This wheel turns the front fork of a ride-on floor scrubber. It sits on the fork's crown and is driven by a motor pinion. Heights count from the crown's top face, radii from the steering axis.

- Pinion: 18 teeth, module 2.5, 20° pressure angle, axis 100 mm away, toothed from 2 to 18 mm high.
- Fork stem: 35 mm diameter, passes through the centre.
- Crown: four 9 mm holes on a 58 mm circle, at 45° to the rearward line when the fork points straight ahead, reached from below.
- Frame above: underside at 26 mm. Two fixed stop screws hang from it at 64 mm radius, 105° to each side of the rearward line. Their 13 mm heads reach down to 18 mm.
- The fork must turn 90° each way freely, then stop against those heads.
- Torque at the fork: 60 N m rated, 120 N m peak.
- Splash water; 500 a year.

The centre distance sets the teeth: 2 × 100 / 2.5 − 18 = 62. At 120 N m the tooth force is 120 / 0.0775 = 1,550 N. The wheel is 16 mm thick, which leaves 2 mm under the stop heads and 14 mm of tooth contact. With a form factor of 0.42, the teeth bend at 1,550 / (14 × 2.5 × 0.42) = 105 MPa, which C45 carries without hardening.

I turn the blank from a sawn slice, hob the teeth and zinc plate it against splashes. The bore is 35.05 mm with a small lead-in, so the stem centres the wheel. Four M8 threads over the crown's holes take screws from below, and no nuts are needed in the narrow gap above.

A fifth M8 thread, at 64 mm radius, takes the moving stop screw. The 13 mm heads meet about 12° before their centres would, at 93°. Some 6 mm of metal remains between that thread and the tooth roots.

The model, in build123d:

```python
"""Steering gear. With the fork straight ahead, +y points rearward."""

import math
from build123d import *

MODULE = 2.5
GEAR_TEETH = 62
GEAR_T = 16
BACKLASH = 0.15
STEM_PILOT_D = 35
GEAR_PCD = 58
STOP_R = 64
GEAR_BORE = STEM_PILOT_D + 0.05


def sin(angle):
    return math.sin(math.radians(angle))


def cos(angle):
    return math.cos(math.radians(angle))


UP = (0, 0, 1)
FLIP = Rot(180, 0, 0)


def circle_of(diameter, count, start=45):
    return [(diameter / 2 * cos(start + 360 * k / count), diameter / 2 * sin(start + 360 * k / count)) for k in range(count)]


def outline(corners, plane=Plane.XY, inset=0):
    """A face through corners (u, v) or (u, v, radius), moved in all round by inset."""
    points = [Vector(c[0], c[1]) for c in corners]
    hand = math.copysign(1, sum(a.cross(b).Z for a, b in zip(points, points[1:] + points[:1])))
    ends, edges = [], []
    for k, (point, corner) in enumerate(zip(points, corners)):
        a, b = (point - points[k - 1]).normalized(), (points[(k + 1) % len(points)] - point).normalized()
        turn = math.atan2(a.cross(b).Z, a.dot(b))
        point += Vector(-a.Y - b.Y, a.X + b.X) * (hand * inset / (1 + a.dot(b)))
        radius = max(corner[2] - inset * math.copysign(1, turn * hand), 0) if len(corner) > 2 else 0
        reach = radius * math.tan(abs(turn) / 2)
        ends.append((point - a * reach, a, point + b * reach, radius))
    for k, (start, way, end, radius) in enumerate(ends):
        if radius:
            edges.append(Edge.make_tangent_arc(start, way, end))
        edges.append(Edge.make_line(end, ends[(k + 1) % len(ends)][0]))
    return plane * Face(Wire(edges))


def rod(diameter, start, end, place=Location()):
    return place * Solid.make_cylinder(diameter / 2, abs(end - start), Plane((0, 0, min(start, end))))


def lathed(profile):
    """A solid of revolution about z from corners (radius, z)."""
    return Solid.revolve(outline(profile, Plane.XZ), 360, Axis.Z)


def cut(*solids):
    add(list(solids), mode=Mode.SUBTRACT)


def drill(places, diameter, depth, above=0):
    cut(*(rod(diameter, -depth, above, place) for place in places))


GEAR_HOLES = [Pos(*point) * FLIP for point in circle_of(GEAR_PCD, 4)]


def gear_outline(teeth):
    """Involute teeth of 20 degrees, the first of them on +x."""
    pitch = MODULE * teeth / 2
    base, root, tip = pitch * cos(20), pitch - 1.25 * MODULE, pitch + MODULE
    involute = lambda r: math.tan(math.acos(min(base / r, 1))) - math.acos(min(base / r, 1))
    half = lambda r: (math.pi * MODULE / 2 - BACKLASH) / (2 * pitch) + involute(pitch) - involute(r)
    start, edges = max(base, root), []
    for k in range(teeth):
        at = lambda r, side, k=k: Vector(r, 0).rotate(Axis.Z, 360 * k / teeth + side * math.degrees(half(r)))
        for side in (-1, 1):
            edges.append(Edge.make_three_point_arc(at(start, side), at((start + tip) / 2, side), at(tip, side)))
            edges += [Edge.make_line(at(root, side), at(start, side))] if start > root else []
        edges += [Edge.make_three_point_arc(at(tip, -1), at(tip, 0), at(tip, 1)), Edge.make_line(at(root, 1), at(root, -1, k + 1))]
    return Face(Wire(edges))


def lead_in_bore(diameter, length):
    return lathed([(0, 0), (diameter / 2 + 0.3, 0), (diameter / 2, 0.3), (diameter / 2, length), (0, length)])


with BuildPart() as gear:
    extrude(gear_outline(GEAR_TEETH), GEAR_T, dir=UP)
    cut(lead_in_bore(GEAR_BORE, GEAR_T))
    drill([*GEAR_HOLES, Pos(0, STOP_R) * FLIP], 8, GEAR_T)

result = gear.part
```
